- Keeps a small pinion in its place on a hexagon shaft, and turns with it at up to 5,310 rpm.
- Shaft: 10.8 mm across the corners.
- On one side is the pinion's end face; 10 mm further on is the side of a ball bearing, whose inner ring is 13.4 mm across. The bearing's outer ring stands still and must not be rubbed.
- The gears are straight-cut, so there is no steady thrust, only handling and shock.
- Grease and some dust; normal room and summer temperatures.
- 400 a year, at the lowest price that does the job.

With no steady thrust this ring only has to fill a gap, so a plastic that tolerates grease and turns cleanly is enough. Acetal bar is light and quick to cut; at 400 a year a mould would not pay.

The bore is 11 mm, which clears the shaft's corners by 0.1 mm all round, so a round hole serves on a hexagon and needs no broaching. The outside is 13.4 mm, level with the bearing's inner ring. With the edges broken by 0.2 mm, the contact stays inside that ring. This leaves a wall of 1.2 mm.

The length of 10 mm is the one size that matters, since it places the pinion. The ring is therefore parted off and then faced to length.

CAD program (CadQuery, mm):

```python
"""Idler spacer."""

import cadquery as cq

FACE = 9.5
BOSS_H = 0.5
GEAR_L = BOSS_H + FACE
SLEEVE_BORE = 11
IDLER_SPACER_D, IDLER_SPACER_L = 13.4, GEAR_L
EDGE = 0.2

result = (
    cq.Workplane("XY")
    .circle(IDLER_SPACER_D / 2)
    .circle(SLEEVE_BORE / 2)
    .extrude(IDLER_SPACER_L)
    .faces("<Z or >Z")
    .edges()
    .chamfer(EDGE)
)
```
